An operator's button station with an emergency stop stands on this post beside a robot cell. The post fills the 667 mm between a floor plate and a top plate, each 180 x 130 x 8 mm, and leads a 7 mm cable from the station down inside and out near the floor on the −x side, through a grommet. A hand may strike the stop button with 300 N sideways, 818 mm above the floor; the hall is dusty, trucks pass, and 50 posts are needed a year.

A square steel tube does everything asked: it stands stiff, hides the cable and welds flat onto both plates. I choose 60 x 60 x 3 mm in S235, sawn to 667 mm.

The one machined feature is a 16 mm hole in the −x wall, 25 mm above the tube's lower end. It takes a standard grommet for the 7 mm cable and lies low enough that the cable soon reaches the floor.

The hole is also the weakest section. A blow of 300 N acts 785 mm above it and gives 236 N m. With the hole taken off, the section modulus is about 9,700 mm³, so the stress is about 25 MPa, far below the steel's 235. A thinner wall would carry that too, but 3 mm is easier to weld and resists dents.

CAD program (OpenSCAD, mm):

```openscad
// Button post.

$fn = 96;

TUBE = 60;
TUBE_WALL = 3;
PAD_T = 8;
POST_H = 683;
CABLE_HOLE_D = 16;
CABLE_HOLE_Z = 25;
eps = 0.01;

module rounded_square(w, r) {
    offset(r = r) square(w - 2 * r, center = true);
}

// A length of square tube, along z from 0
module box_bar(length, w, wall) {
    linear_extrude(height = length)
        difference() {
            rounded_square(w, 2 * wall);
            rounded_square(w - 2 * wall, wall);
        }
}

difference() {
    box_bar(POST_H - 2 * PAD_T, TUBE, TUBE_WALL);

    // cable hole
    translate([-TUBE / 2 - eps, 0, CABLE_HOLE_Z])
        rotate([0, 90, 0])
            cylinder(d = CABLE_HOLE_D, h = TUBE_WALL + 2 * eps);
}
```
